A drone's power board sits behind its battery bay and needs a lid that a mechanic can lift off. Datum: the middle of the rear cross beam's top, y to the tail, z up.

- The beam has a gasket, 1 mm when clamped, and M4 threads at x = ±62, y = 10, screwed from above.
- A floor closes the space below; it has blocks for M3 screws at x = ±92, y = 137, z = -60, entered from behind.
- Board, plugs and leads reach up to z = -5.
- Hinge brackets lie outboard of |x| = 150 up to y = 67, and of 159 up to y = 110, tops at z = 0.
- Two side beams pass under the cover's front edge at |x| = 120 to 150; their tops rise from z = -8.5 at y = -26 to z = -2 at y = 17.
- A mast with an M10 stem stands at x = 0, y = 117, its seat at z = 14.
- A lead leaves through a 12 mm grommet at (-147.5, 33, 10), leaning outward 40 degrees from upright.
- The front edge needs hand room for lifting the battery: 120 mm wide, back to y = -8.
- Rain. 100 a year, painted.

Like any rain lid of this size that is handled daily, it wants a tough, smooth shell: PC-ABS, moulded with a 2.5 mm wall and 1 degree of draft, then painted. In the two steep ramps beside the middle panel the wall thins to about 1.8 mm, which is still a usual wall for PC-ABS.

Everything that can face the mould's pull does. The two M4 screws sit in 9 mm wells from the roof down to the gasket, so their heads clamp the floor of the cover and not its roof. The mast stands on a raised round pad with a 10.4 mm hole. At the front, two stepped recesses make the hand room; the deeper is 136 mm wide and reaches y = -5.

Three holes lie across the pull: the two M3 holes in the rear wall and the grommet's. They are drilled afterwards, which spares the mould its slides at 100 a year. The shoulder there slopes so that the grommet sits square on it. Over the brackets the skin stops 1 mm above their tops.

The part in build123d (millimetres):

```python
"""Tail cover. The holes across the pull are drilled.
The origin lies midway between the drone's four hinges; the brief's datum is at (0, 205, 60)."""

import math
from build123d import *

CUT, KEEP = Mode.SUBTRACT, Mode.INTERSECT
UP = (Align.CENTER, Align.CENTER, Align.MIN)
SIDES = (-1, 1)
DRAFT = 1  # degrees, on the mouldings
SLOPE = math.tan(math.radians(DRAFT))
SHUT_OFF = math.tan(math.radians(3))  # the lean of a window's edge, along which the mould's halves shut on each other
ROOT_R = 1.25  # half a wall, in the mouldings' inside corners
CLEAR = {3: 3.4, 4: 4.5, 5: 5.5, 6: 6.6, 8: 8.4}
HINGE_X, HINGE_Y, HINGE_Z = 200, 250, 30  # front hinges below the origin, rear hinges above
CROSS_Y = 205
CROSS_L = 240
CROSS_H = 60
BEAM_L = 456
BEAM_W = 30
DECK_SCREWS = [(s * 62, 10) for s in SIDES]  # the cover's M4 screws, from the middle of the cross beam's top
BACK_X = CROSS_L / 2 + BEAM_W - HINGE_X
CHEEK_OUTLINE = [(BACK_X, -22, 0), (-41, -22, 10.5), (-20, -66, 11), (2, -62, 11), (26, -34, 12), (40, -8, 12),
                 (36, 24, 12), (14, 40, 12), (-32, 40, 11), (-32, 67, 3), (BACK_X, 67, 0)]  # x, y, corner radius
SKIN = 2.5
COVER_W = 314
GASKET_T = 1
CHIN_Z, CHIN_LEAN = -56, 0.5  # the sides would lean in below this, but the cover's rim lies higher, at z = -8
TAIL_CHEEK = [(345, -8), (344.5, 20), (338, 46), (262, 77), (194, 77), (179, 60), (177.8, -8)]
TAIL_MIDDLE = [(345, -8), (344.25, 34), (338, 62), (262, 86), (202, 91), (179, 60), (177.8, -8)]
TAIL_RAMP, TAIL_CORNER, TAIL_SHOULDER = (68, 84), (112, 272), (62, 138)
TAIL_DOME = (128, 206, 87, 36, 32)
TAIL_SCOOPS, SCOOP_R, SCOOP_DRAFT = [(102, 191), (68, 200)], 7, 3  # half width and back wall of the ledge, and of the hand's recess behind it
TAIL_SCREWS = [(s * 92, 0) for s in SIDES]  # x, z in the rear wall
TAIL_SKIRT_Z = 38
MAST_Y = 322
MAST_SEAT = 74
MAST_FOOT_D = 24
ARCH_HOLE = (-147.5, 238, 70)
GLAND_HOLE = 12
ARCH_WAY = Vector(-16, 0, 19).normalized()  # square to the tail cover's shoulder


def outline(corners, plane=Plane.XY):
    """A face through corners (x, y, radius)."""
    with BuildSketch() as sketch:
        Polygon(*[c[:2] for c in corners], align=None)
        for x, y, radius in corners:
            if radius:
                fillet(sketch.vertices().sort_by_distance((x, y, 0))[0], radius)
    face = sketch.face()
    return plane * (face if face.normal_at().Z > 0 else -face)


def rod(at, along, d, length):
    """A cylinder that starts at a point."""
    return Solid.make_cylinder(d / 2, length, Plane(at, z_dir=along))


def drafted(at, along, d, length):
    """A boss or core pin that widens from a point."""
    return Solid.make_cone(d / 2, d / 2 + length * SLOPE, length, Plane(at, z_dir=along))


def notch(xs, ys, z, depth):
    """A window in a moulding: a box that widens from z, upward if depth is positive."""
    corners = [(xs[0], ys[0], 0), (xs[1], ys[0], 0), (xs[1], ys[1], 0), (xs[0], ys[1], 0)]
    wide = outline([(x + math.copysign(depth * SHUT_OFF, x - sum(xs) / 2), y + math.copysign(depth * SHUT_OFF, y - sum(ys) / 2), 0) for x, y, _ in corners], Plane.XY.offset(z + depth))
    return Solid.make_loft([outline(corners, Plane.XY.offset(z)).outer_wire(), wide.outer_wire()], ruled=True)


def creases(shape, least):
    """The edges at which two faces turn by more than so many degrees."""
    normals = {}
    for face in shape.faces():
        for edge in face.edges():
            normals.setdefault(edge, []).append(face.normal_at(edge @ 0.5))
    return ShapeList(edge for edge, sides in normals.items() if sides[0].get_angle(sides[-1]) > least)


def facing(at, z_dir):
    return Location(Plane(at, z_dir=z_dir))


TAIL_RIM = [facing((x, TAIL_CHEEK[0][0] - (z - TAIL_CHEEK[0][1]) * SLOPE, z), (0, 1, SLOPE)) for x, z in TAIL_SCREWS]  # on the outside of the wall


def shrunk(corners, inset, radius):
    """A side view moved in by inset; its first and last corners are the open underside."""
    first, last = ((y + (y - y1) * 2 * inset / (z1 - z), z - 2 * inset) for (y, z), (y1, z1) in (corners[:2], corners[:-3:-1]))
    corners = [first, *corners[1:-1], last]
    with BuildSketch() as view:
        add(outline([(y, z, 0) for y, z in corners]))
        if inset:
            offset(amount=-inset, kind=Kind.INTERSECTION)
        fillet(view.vertices().sort_by(Axis.Y)[2:], radius - inset)
    return view.face()


def cover_plan_of(cheek, corner, inset):
    """A cover from above, with its two bevelled corners."""
    tip, end = max((y for y, z in cheek), key=abs), math.copysign(1, cheek[0][0])
    half = [(COVER_W / 2, end * 170), (COVER_W / 2, end * corner[1]), (corner[0] - 5, tip + end * 5)]
    with BuildSketch() as plan:
        add(outline([(end * x, y, 0) for x, y in half + [(-x, y) for x, y in half[::-1]]]))
        if inset:
            offset(amount=-inset, kind=Kind.INTERSECTION)
        fillet(plan.vertices().filter_by(lambda v: abs(abs(v.Y) - corner[1]) < 5), 8 - inset)
    return plan.face()


def cover_body(cheek, middle, ramp, corner, shoulder, widest, inset):
    """The faceted solid of the cover: two cheeks, two ramps and a middle panel, with draft above the height where it is widest."""
    half, top = COVER_W / 2, max(z for y, z in cheek) + 1
    rows = [(-half - 1, cheek), (-ramp[1], cheek), (-ramp[0], middle), (ramp[0], middle), (ramp[1], cheek), (half + 1, cheek)]
    lean = (half - shoulder[1]) / (top - shoulder[0])
    chin = [(half + k * CHIN_LEAN - inset * math.hypot(1, CHIN_LEAN), CHIN_Z + k) for k in (-30, 15)]
    side = chin + [(x - inset * math.hypot(1, lean), z) for x, z in ((half + 12 * lean, shoulder[0] - 12), (shoulder[1] - 30 * lean, top + 30))]
    with BuildPart() as sides:
        plan = Pos(0, 0, widest) * cover_plan_of(cheek, corner, inset)
        extrude(plan, 130, dir=(0, 0, 1), taper=DRAFT)
        extrude(plan, 60, dir=(0, 0, -1))
    with BuildPart() as body:
        loft([Plane.YZ.offset(x) * shrunk(corners, inset, 6) for x, corners in rows], ruled=True)
        add(sides.part, mode=KEEP)
        extrude(outline([(x, z, 0) for x, z in side + [(-x, z) for x, z in side[::-1]]], Plane.XZ), 400, both=True, mode=KEEP)
    return body.part


def moulded_body(cheek, middle, ramp, corner, shoulder, widest, inset):
    """The same for the mould: the room inside starts at the parting, and is rounded where the side walls meet the roof and the end walls."""
    with BuildPart() as body:
        add(cover_body(cheek, middle, ramp, corner, shoulder, widest, inset))
        if inset:
            split(bisect_by=Plane.XY.offset(widest))
            fillet([edge for edge in creases(body.part, 5) if abs(edge.center().X) > ramp[1] + 1 and edge.center().Z > widest + 1], ROOT_R)
    return body.part


def dome(sizes, side, inset, height):
    x, y, top, foot_d, top_d = sizes
    with BuildPart() as part:
        with Locations((side * x, y, top - height)):
            Cone(foot_d / 2 - inset, top_d / 2 - inset, height - inset, align=UP)
        fillet(part.edges().sort_by(Axis.Z)[-1], max(3 - inset, ROOT_R))
    return part.part


NOSE_SEAT, TAIL_SEAT = (CROSS_H / 2 + end * HINGE_Z + GASKET_T for end in SIDES)
BRACKET_Y = HINGE_Y - CHEEK_OUTLINE[0][1] + 2


def scoop(half, back, inset):
    """A recess in the tail cover's front; its floor lies on the gasket."""
    with BuildPart() as part:
        with BuildSketch(Plane.XY.offset(TAIL_SEAT + SKIN - inset)):
            with Locations((0, back - 25)):
                RectangleRounded(2 * (half + inset), 2 * (25 + inset), SCOOP_R + inset)
        extrude(amount=40, taper=-SCOOP_DRAFT)
        fillet(part.edges().group_by(Axis.Z)[0], ROOT_R + inset)
    return part.part


def tail_body(inset):
    with BuildPart() as body:
        add(moulded_body(TAIL_CHEEK, TAIL_MIDDLE, TAIL_RAMP, TAIL_CORNER, TAIL_SHOULDER, TAIL_CHEEK[0][1], inset))
        add([*[dome(TAIL_DOME, s, inset, 24) for s in SIDES], dome((0, MAST_Y, MAST_SEAT, MAST_FOOT_D + 8, MAST_FOOT_D + 7), 1, inset, 14)])
        if not inset:  # round the domes' feet
            fillet(body.edges(Select.NEW), ROOT_R)
        for half, back in TAIL_SCOOPS:
            add(scoop(half, back, inset), mode=CUT)
        if inset:  # inside, where the recesses meet the roof
            front = creases(body.part, 45).filter_by_position(Axis.Y, 0, CROSS_Y)
            fillet([edge for edge in front if abs(edge.center().X) < TAIL_SCOOPS[0][0] + 2 * SKIN and edge.center().Z > TAIL_SKIRT_Z], ROOT_R)
    return body.part


def tail_wells():
    """The tail cover's screws go in from above."""
    return [drafted((x, CROSS_Y + y, TAIL_SEAT + SKIN), (0, 0, 1), 9, 40) for x, y in DECK_SCREWS]


def tail_room():
    """What is cut from the tail for the cross beam, the side beams and the hinge brackets."""
    return [notch((-200, 200), (0, BEAM_L / 2 + 5), TAIL_SKIRT_Z, -60),
            *[notch((s * (CROSS_L / 2 - 0.5), s * 200), (0, BEAM_L / 2), TAIL_SEAT - 8, -80) for s in SIDES],
            *[notch((s * 149, s * 200), (0, BRACKET_Y), TAIL_SEAT, -80) for s in SIDES]]


def tail_moulding():
    with BuildPart() as inside:
        add(tail_body(SKIN))
        add([drafted((x, CROSS_Y + y, TAIL_SEAT), (0, 0, 1), 13, 40) for x, y in DECK_SCREWS], mode=CUT)
    with BuildPart() as cover:
        add(tail_body(0))
        add([inside.part, *tail_room()], mode=CUT)
        add(tail_wells() + [rod((x, CROSS_Y + y, TAIL_SEAT), (0, 0, 1), CLEAR[4], SKIN) for x, y in DECK_SCREWS], mode=CUT)
        add(rod((0, MAST_Y, MAST_SEAT), (0, 0, -1), 10.4, SKIN), mode=CUT)
    return cover.part


with BuildPart() as cover:
    add(tail_moulding())
    add([place * rod((0, 0, 1), (0, 0, -1), CLEAR[3], SKIN + 2) for place in TAIL_RIM], mode=CUT)
    add(rod(Vector(*ARCH_HOLE) + ARCH_WAY, -ARCH_WAY, GLAND_HOLE, SKIN + 2), mode=CUT)

result = cover.part
```
